We need a housing that carries an axle bearing in the side wall of a pallet shuttle. Take the wall's outer face as datum. The wall is 9.5 mm thick, with an 80 mm bore and four M6 threads on a 92 mm circle. The bearing is a sealed insert type with its own aligning ring, 68 mm outside and 20 mm wide. Its inner ring must end 10.9 mm outside the datum, which puts the outer ring between 5 mm outside and 15 mm inside. The wheel turns right at that 10.9 mm plane, out to a radius of 62.5 mm. A bearing carries up to 6 kN radially, from its wheel and the drive chains, and must not creep outward. The rail ledge is 62.5 mm below the axle. Dry, dusty warehouse; 600 a year.

The bearing's middle falls 5 mm inside the datum, almost at mid-wall. The 6 kN therefore passes straight into the wall through an 80 mm pilot, and the screws only hold the housing in place. Mild steel is ample: 6 kN on 80 x 8 mm, beside the undercut, is under 10 MPa. It is turned from bar, with bearing seat and pilot concentric.

The flange is 107 mm across and 8 mm thick, which leaves 2.9 mm to the turning wheel. A cap head would reach 14 mm and strike it, so the four M6 screws are countersunk. A 3 mm lip with a 58 mm opening stops the bearing moving outward, and a light press of 0.035 mm holds it. The pilot runs 16 mm deep to cover the whole outer ring, with 6 mm of metal around it. A small undercut at its root lets the flange sit flat. The flange's edge stays 9 mm above the ledge.

The part in FreeCAD (millimetres):

```python
"""Cartridge."""

import FreeCAD as App
import Part
from FreeCAD import Vector
import math

CLEAR = {3: 3.4, 4: 4.5, 5: 5.5, 6: 6.6, 8: 9.0, 10: 11.0}
LEAD_IN = 0.5
BEARING_PRESS = 0.035
AXLE_BEARING = {"diameter": 68, "width": 20, "flange_d": 107, "pilot_d": 80, "bolt_circle": 92}
FLANGE_T = 8
LIP_T = 3
UNDERCUT_W, UNDERCUT_T = 1.5, 0.25


def profile(*corners):
    """A turned piece's half section through (r, z), or (r, z, chamfer)."""
    places = [Vector(c[0], 0, c[1]) for c in corners]
    points = []
    for k, corner in enumerate(corners):
        here = places[k]
        if len(corner) > 2:
            for neighbour in (places[k - 1], places[(k + 1) % len(places)]):
                points.append(here + (neighbour - here).normalize() * corner[2])
        else:
            points.append(here)
    return Part.Face(Part.makePolygon(points + [points[0]]))


def ring_of(diameter, count, start=45):
    return [(diameter / 2 * math.cos(a), diameter / 2 * math.sin(a)) for a in (math.radians(start + 360 * k / count) for k in range(count))]


def hole(part, top, diameter, depth):
    return part.cut(Part.makeCylinder(diameter / 2, depth, top - Vector(0, 0, depth)))


def countersunk(part, top, size, depth):
    """A seat for an ISO 10642 head."""
    part = hole(part, top, CLEAR[size], depth)
    height = 1.12 * size - CLEAR[size] / 2
    return part.cut(Part.makeCone(CLEAR[size] / 2, 1.12 * size, height, top - Vector(0, 0, height)))


bearing = AXLE_BEARING

seat, lip = FLANGE_T - LIP_T, bearing["diameter"] / 2 - 5
bore, pilot = (bearing["diameter"] - BEARING_PRESS) / 2, bearing["pilot_d"] / 2 - 0.03
end = seat - bearing["width"] - 1
undercut = [(pilot, -UNDERCUT_W), (pilot - UNDERCUT_T, -UNDERCUT_W), (pilot - UNDERCUT_T, 0)]
flange_r = bearing["flange_d"] / 2

section = profile((lip, FLANGE_T, LEAD_IN), (lip, seat), (bore, seat), (bore, end, 1), (pilot, end, 1),
                  *undercut, (flange_r, 0, 0.3), (flange_r, FLANGE_T, 0.3))
cartridge = section.revolve(Vector(0, 0, 0), Vector(0, 0, 1), 360)
for x, y in ring_of(bearing["bolt_circle"], 4):
    cartridge = countersunk(cartridge, Vector(x, y, FLANGE_T), 6, FLANGE_T)

result = cartridge.removeSplitter()
Part.show(result)
```
